Three slotted optical switches tell a motor-driven slide where it is: near limit, home and far limit. They need a common mount on the machine's base. Take x along the travel from the midpoint of the base's two M3 taps, which are at x ±32 mm.

- The switches sit at x -64, 55 and 64. Each is 6 mm long in x and held by two M3 screws, 19 mm apart across the travel, through ears 2 mm thick.
- A switch's slot is open from 4 to 12 mm above its foot. The slide's flag travels along the centre line, its lower edge 11 mm above the base, and must enter the slots well without touching.
- The limits act at ±59 mm and rubber buffers stop the slide at ±60, so the set has to be adjustable by 2 mm each way along x.
- Another part's foot ends at x = -73, and the screw heads of cable holders begin 13.5 mm to one side.
- There is no load beyond the switches' weight.
- One per machine, 300 machines a year.

With only 1 mm between limit switch and buffer, the switches' spacing should come from machining and not from the fitter. One rail therefore carries all three, and only the whole set is adjusted.

It is a flat bar of 6061-T6, 136 x 26 x 5 mm, milled and anodised.

- **Thickness:** 5 mm lifts the slots to between 9 and 17 mm above the base. The flag, with its edge at 11 mm, goes 6 mm deep and clears the bottom by 2 mm.
- **Switch holes:** six M3 threads right through. A 6 mm screw, less the 2 mm ear, uses 4 mm of them and stays 1 mm off the base.
- **Slots:** two, 3.4 mm wide, with 4 mm between end centres, which gives the 2 mm each way. They lie on the centre line. Screw heads 3 mm high reach 8 mm above the base, 3 mm under the flag.
- **Ends:** 4 mm beyond the outer switches' centres, so the rail stops 5 mm short of the neighbouring foot.

The model, in FreeCAD:

```python
"""Y sensor rail."""

import FreeCAD as App
import Part
from FreeCAD import Vector

THREAD = {2.5: (0.45, 2.9, 5, 5.6), 3: (0.5, 3.4, 6.2, 6.72), 4: (0.7, 4.5, 8, 8.96)}
Y_HOME = 50  # the slide's home position; its flag, 10 long in x, darkens the home switch from here on
SENSOR_RAIL_T = 5
SENSOR_RAIL_W = 26
SENSOR_PITCH = 19
SENSOR_ADJUST = 4
Y_SENSOR_STEP = 64
Y_FLAG_W = 10
Y_STATIONS = (-Y_SENSOR_STEP, Y_HOME + Y_FLAG_W / 2, Y_SENSOR_STEP)  # near limit, home, far limit


def pair(pitch):
    return [-pitch / 2, pitch / 2]


def grid(us, vs):
    return [(u, v) for u in us for v in vs]


Y_SENSOR_RAIL_HOLES = grid(pair(Y_SENSOR_STEP), [0])


def block(xs, ys, zs):
    """A box between limits."""
    return Part.makeBox(xs[1] - xs[0], ys[1] - ys[0], zs[1] - zs[0], Vector(xs[0], ys[0], zs[0]))


def drilled(points, d, deep):
    return [Part.makeCylinder(d / 2, deep, Vector(x, y, 0)) for x, y in points]


def slotted(points, length, deep):
    """Slots along x for M3 screws, up from z = 0."""
    r = THREAD[3][1] / 2
    half = length / 2
    outline = Part.Wire([
        Part.LineSegment(Vector(-half, -r, 0), Vector(half, -r, 0)).toShape(),
        Part.Arc(Vector(half, -r, 0), Vector(half + r, 0, 0), Vector(half, r, 0)).toShape(),
        Part.LineSegment(Vector(half, r, 0), Vector(-half, r, 0)).toShape(),
        Part.Arc(Vector(-half, r, 0), Vector(-half - r, 0, 0), Vector(-half, -r, 0)).toShape(),
    ])
    slot = Part.Face(outline).extrude(Vector(0, 0, deep))
    return [slot.translated(Vector(x, y, 0)) for x, y in points]


stations = Y_STATIONS
slots = Y_SENSOR_RAIL_HOLES

rail = block((stations[0] - 4, stations[-1] + 4), pair(SENSOR_RAIL_W), (0, SENSOR_RAIL_T))
rail = rail.cut(drilled(grid(stations, pair(SENSOR_PITCH)), 3, SENSOR_RAIL_T))
rail = rail.cut(slotted(slots, SENSOR_ADJUST, SENSOR_RAIL_T))

result = rail
Part.show(result)
```
